Slide block and standing jaw of a pipe clamp; two clamps hold a valve actuator to its pipe. Datum: clamp middle, y from the rail's centreline toward the swing jaw, z up from the jaw tip.

- Rail: dovetail, 18.4 mm wide at z 48.9 and 16.2 at z 55.2, with a keel 7.4 mm wide down to z 46. Its flank toward the swing jaw is toothed up to z 52.3. The keel is hollow from below, 3.6 mm wide, and open at its outer end, 2.8 mm wide up to z 48.3. A rib across the hollow is the clamp's inner stop; its face is then at x -11, with x toward the valve.
- Swing jaw: neck 11.8 mm wide, knuckle radius 7.2, on a 5 × 26 mm pin at (22.2, 47.7).
- Cross pin: 8 × 27 mm at (-8, 38.6). Its M5 screw tilts 3° to 12° down toward the swing jaw.
- Lock pad: 10 mm wide stem, z 49 to 52, slides 0.7 mm across the rail. Its toothed bar runs on toward the valve to x 13.5.
- Pipe: 16 to 42 mm, gripped through soft rubber.
- Loads: screw pull 1,500 N, pipe grip 650 N, side force 81 N.
- Damp, outdoors. 40,000 a year.

Rail slot, hinge, screw seat and jaw all have to keep their places under a 1,500 N screw pull, so they are one piece. PA6-GF30 gives the strength without the weight of metal. The mould opens across the pipe, with slides for the bores and the rail slot.

The block is 33.4 mm long for a steady run on the rail. Three flat ribs in the slot bear on the rail with 0.08 mm of play on each side, 0.16 mm in all; only these narrow faces need to be accurate. A small lug runs in the keel and stops the block at the inner end of its travel.

Two knuckles hold the hinge pin in bores 0.06 mm under its size. An obround slot, about 7.5 by 15 mm at the front, lets the screw tilt.

The jaw is 22.4 mm wide, narrower toward its tip, and hollowed to suit round pipe. Its face is set back 1.5 mm for the rubber, and pockets behind it key the rubber in and thin the plastic. More pockets core the block.

The model, in CadQuery:

```python
"""Fixed jaw."""

import math
import cadquery as cq

draft = 0.6
foot_z = 55.2
rail_top = 16.2
rail_foot = 18.4
rail_z = 48.9
keel_w = 7.4
keel_z = 46
lands, land_play = [(-1, 50.7, 1.3), (-1, 53.1, 1.3), (1, 53.5, 1.8)], 0.08  # flat ribs in the slot: side, z, width
stop_x, stop_l, stop_w, stop_top = 11, 3, 2, 47.9  # the block's lug, which runs in the keel
gutter = (8.4, 47.9)  # in the corners of the dovetail slot: inner edge and floor
block_l = 33.4
block_z = 54.9
knuckle_x = (-13.7, 12.7)
knuckle_r = 7.2
neck_w = 11.8
hinge = (22.2, 47.7)
fixed_eye = (-8, 38.6)
hinge_d = 5
cross_d = 8
fixed_tip = (-8, 4)
tip_r = 4
fixed_back = [(-12, block_z), (-13.5, 47.5), (-15.3, 42.7), (-17.4, 38), (-19, 33), (-19.8, 27), (-19.5, 20), (-17.4, 12), (-14.8, 6.8)]
fixed_face = [(-4.6, 7), (-6, 10.5), (-7, 15), (-6.8, 20), (-4.8, 25), (-1.4, 30.3)]
fixed_arch = [(2, 33.7), (5.7, 36.4), (10.4, 38.7), (15, 40.1)]
jaw_side = [(29, 11.2), (18, 10.8), (8, 9.7), (-1, 8.2)]
inner_flare, outer_flare = [(47.6, block_l / 2), (42, 14.2), (36, 12.3)], [(42.6, block_l / 2), (36, 13.3)]
liner_t, liner_cheek, liner_step, jaw_edge = 1.5, 2.2, 9.4, 0.6
slot_w = 7.2
shoulder_stop = [(11.2, 38.6), (14.6, 40.6), (31, 40.8)]  # under the knuckles, where the swing jaw's shoulders end its travel
pad_w = 10
pad_back = 12.4
pad_z = (49, 52)
pad_travel = 0.7


def polar(r, angle, about=(0, 0)):
    return about[0] + r * math.cos(math.radians(angle)), about[1] + r * math.sin(math.radians(angle))


def post(at, z0, z1, d, lean=draft):
    """A round boss or hole, d across at z0, that narrows toward z1."""
    r1 = d / 2 - (z1 - z0) * math.tan(math.radians(lean))
    return cq.Solid.makeCone(d / 2, r1, z1 - z0, cq.Vector(*at, z0))


def outline(points, plane="YZ"):
    return cq.Workplane(plane).polyline(points).close()


def tapered(plane, w, h, depth, r=0.0, lean=draft):
    """A rib or pocket, w by h on the plane, that narrows along the plane's normal."""
    def section(z):
        less = z * math.tan(math.radians(lean))
        sketch = cq.Sketch().rect(w - 2 * less, h - 2 * less)
        if r:
            sketch = sketch.vertices().fillet(r - less)
        return sketch.moved(cq.Location(cq.Vector(0, 0, z)))

    return cq.Workplane(plane).placeSketch(section(0), section(depth)).loft(ruled=True)


def level(x, y, z, up=1):
    return cq.Plane(origin=(x, y, z), xDir=(1, 0, 0), normal=(0, 0, up))


def upright(x, y, z, way=1):
    return cq.Plane(origin=(x, y, z), xDir=(1, 0, 0), normal=(0, way, 0))


def flank(z):
    """Half the rail's width at height z."""
    return rail_foot / 2 + (rail_top - rail_foot) / 2 * (z - rail_z) / (foot_z - rail_z)


def jaw_width(sides, split):
    """The room that a jaw fills along the pipe; its sides are drafted both ways from the parting at y = split."""
    def section(y):
        less = abs(y - split) * math.tan(math.radians(draft))
        right, left = ([(s * (x - less), z) for z, x in rows] for s, rows in zip((1, -1), sides))
        return (
            cq.Workplane("XZ", origin=(0, y, 0))
            .spline(right)
            .lineTo(*left[-1])
            .spline(left[-2::-1], includeCurrent=True)
            .lineTo(left[0][0], block_z + 1)
            .lineTo(right[0][0], block_z + 1)
            .close()
            .val()
        )

    return cq.Solid.makeLoft([section(y) for y in (-22, split, 35)], True)


def across(at, d, length=40, x=0):
    """A bore along the pipe."""
    return cq.Solid.makeCylinder(d / 2, length, cq.Vector(x - length / 2, *at), cq.Vector(1, 0, 0))


def tip_arc(tip, way, r=tip_r):
    return [polar(r, 270 + way * angle, tip) for angle in (55, -20, -92)]


def liner_zone(face, back, liner_wrap, tip, way, pockets):
    """Where a jaw is rubber: its face, a tongue round its tip, and the pockets that key it. way is 1 if the jaw lies on the +Y side of the pipe."""
    bed, edge = [(y + way * liner_t, z) for y, z in face], face[-1]
    arc = tip_arc(tip, way, tip_r - liner_t)
    tongue = (
        cq.Workplane("YZ")
        .moveTo(*arc[0])
        .threePointArc(arc[1], arc[2])
        .spline(bed, includeCurrent=True)
        .lineTo(edge[0] - 4 * way, edge[1] + 0.1)
        .lineTo(edge[0] - 8 * way, liner_step)
        .lineTo(tip[0] - 8 * way, -2)
        .lineTo(tip[0] + 12 * way, -2)
        .lineTo(tip[0] + 12 * way, liner_wrap + 0.1)
        .lineTo(back - way * liner_t, liner_wrap)
        .close()
        .extrude(15, both=True)
    )
    rows = [(jaw_side[-1][1] - liner_cheek - 0.5, -3), (jaw_side[-2][1] - liner_cheek + 0.2, liner_step), (15, liner_step), (15, 40)]
    front = (
        outline([*rows, *((-x, z) for x, z in rows[::-1])], upright(0, 40, 0, -1))
        .extrude(80)
        .edges(cq.selectors.BoxSelector((-14, -1, liner_step - 0.1), (14, 1, liner_step + 0.1)))
        .fillet(1)
    )
    tongue = tongue.intersect(front)
    for x, z, w, h, floor in pockets:
        for s in (-1, 1):
            tongue = tongue.union(tapered(upright(s * x, tip[0] - 7.5 * way, z, way), w, h, abs(floor - tip[0]) + 7.5, 1, 1))
    return tongue


def side_edges(jaw):
    """The edges round a jaw's two sides."""
    edges = [edge for face in jaw.faces().vals() if abs(face.normalAt().x) > 0.7 and abs(face.Center().x) > neck_w * 0.6 for edge in face.Edges()]
    return [edge for edge in edges if sum(edge.isSame(other) for other in edges) == 1]


def fixed_blank():
    arc = tip_arc(fixed_tip, -1)
    knuckle = [polar(knuckle_r, angle, hinge) for angle in (-87, 0, 90)]
    blank = (
        cq.Workplane("YZ")
        .spline([*fixed_back, arc[0]], tangents=[(-0.15, -1), polar(1, 270 - 55 + 90)])
        .threePointArc(arc[1], arc[2])
        .spline([*fixed_face, *fixed_arch], tangents=[polar(1, 270 + 92 + 90), (1, 0.2)], includeCurrent=True)
        .lineTo(*knuckle[0])
        .threePointArc(knuckle[1], knuckle[2])
        .close()
        .extrude(20, both=True)
    )
    blank = blank.edges("|X").edges(">Z").edges("<Y").fillet(1.5)
    blank = blank.intersect(cq.Workplane(obj=jaw_width((inner_flare + jaw_side, outer_flare + jaw_side), fixed_tip[0])))
    return blank.newObject(side_edges(blank)).fillet(jaw_edge)


fixed_rubber = (fixed_face, -15.5, 7.9, fixed_tip, -1, [(3.7, 7.6, 5, 2.6, -11.6), (4.5, 12.6, 7, 4, -14.4), (4.5, 18.2, 7, 4, -16.4), (4.5, 23.2, 7, 3, -17), (5, 28, 8, 3.6, -17.4)])
block_pockets = [(8.2, 0, 6.2, 4.6, 37.8), (8.6, 6.2, 7, 2.6, 40.4), (9.4, -6.2, 9, 2.6, 44.6)]
heel_holes = [(-9.7, 13.6, 4.8, 52), (9.7, 13.6, 4.8, 47.4), (9.5, 16, 2.8, 52.4)]  # cored from below: x, y, diameter, roof
relief = (33.4, 15, 4.8, -16.2)  # behind the screw's slot: z, width, height, floor
relief_lean = 4  # of its roof behind the cross pin, where the mould's halves shut on each other in the slot


def under_relief_roof():
    """All that lies under the leaning part of the relief's roof."""
    z, w, h, floor = relief
    roof = lambda y: z + h / 2 - 0.15 + (y - fixed_eye[0]) * math.tan(math.radians(relief_lean))
    return outline([(floor, z - h), (8, z - h), (8, roof(8)), (floor, roof(floor))]).extrude(w, both=True)


def make_fixed_jaw():
    """Slide block and fixed jaw in one."""
    wall_y = hinge[0] - knuckle_r - 0.3
    jaw = fixed_blank().cut(liner_zone(*fixed_rubber))
    for s, end in zip((-1, 1), knuckle_x):  # two knuckles
        notch = (
            outline([(end + s * 0.05, 16.5), (s * 20, 16.5), (s * 20, 31), (end - s * 0.1, 31)], level(0, 0, 38))
            .extrude(20)
            .edges("|Z")
            .edges(cq.selectors.NearestToPointSelector((0, 0, 48)))
            .fillet(1)
        )
        jaw = jaw.cut(notch)
    gap = outline([(wall_y, 56), (wall_y, hinge[1]), (wall_y - 6.5, 36), (31, 36), (31, 56)]).extrude(10, both=True)
    jaw = jaw.cut(gap.intersect(tapered(upright(0, 31, 46, -1), neck_w + 0.7, 30, 25)))
    jaw = jaw.cut(outline([*shoulder_stop, (31, 36), (shoulder_stop[0][0], 36)]).extrude(block_l, both=True))

    # dovetail slot, with ribs that bear on the rail
    half = [(flank(56) + 0.6, 56), (flank(gutter[1]) + 0.6, gutter[1]), gutter, (gutter[0], rail_z - 0.15), (keel_w / 2 + 0.3, rail_z - 0.15), (keel_w / 2 + 0.25, keel_z - 0.7)]
    jaw = jaw.cut(outline([(s * y, z) for s in (1, -1) for y, z in half[::s]]).extrude(block_l, both=True))
    for s, z, w in lands:
        rib = [(s * (flank(z + way * high) + off), z + way * high) for way in (1, -1) for off, high in ((0.8, w / 2 + 0.3), (land_play, w / 2))[::way]]
        jaw = jaw.union(outline(rib).extrude(block_l / 2 - 1.2, both=True))
    jaw = jaw.union(tapered(level(-stop_x - stop_l / 2, 0, keel_z - 0.7), stop_l, stop_w, stop_top - keel_z + 0.7))
    for x, y, w, h, floor in block_pockets:
        for s in (-1, 1):
            jaw = jaw.cut(tapered(level(s * x, y, rail_z, -1), w, h, rail_z - floor, 0.8, 1))
    for *at, d, roof in heel_holes:
        jaw = jaw.cut(cq.Workplane(obj=post(at, 37, roof, d)))
    z, w, h, floor = relief
    jaw = jaw.cut(tapered(upright(0, 6, z, -1), w, h, 6 - floor, 1.2).intersect(under_relief_roof()))

    # the lock pad's window, and the groove for its bar
    jaw = jaw.cut(tapered(upright(0, wall_y + 2, sum(pad_z) / 2, -1), pad_w + 0.3, pad_z[1] - pad_z[0] + 0.34, 7.8))
    groove = cq.Plane(origin=(block_l / 2, pad_back + pad_travel - 2.05, sum(pad_z) / 2), xDir=(0, 1, 0), normal=(-1, 0, 0))
    jaw = jaw.cut(tapered(groove, 4.4, pad_z[1] - pad_z[0] + 0.46, (block_l - pad_w) / 2 + 0.5))

    # the screw's slot, from both sides
    jaw = jaw.cut(tapered(upright(0, -21, 38.9), slot_w + 0.3, 15.2, 21 + fixed_eye[0], slot_w / 2, draft))
    jaw = jaw.cut(tapered(upright(0, 16, 37.5, -1), slot_w + 0.5, 12.4, 16 - fixed_eye[0], slot_w / 2, draft))
    for bore in (across(fixed_eye, cross_d + 0.2), across(hinge, hinge_d - 0.06)):
        jaw = jaw.cut(cq.Workplane(obj=bore))
    for s in (-1, 1):  # arrows on the block
        arrow = [(s * 3.2, block_z + 0.2), (s * 3.2, block_z - 2.6), (s * 14.5, block_z + 0.2)]
        jaw = jaw.cut(outline(arrow, upright(0, -11.9, 0, -1)).extrude(3))
    return jaw


result = make_fixed_jaw()
```
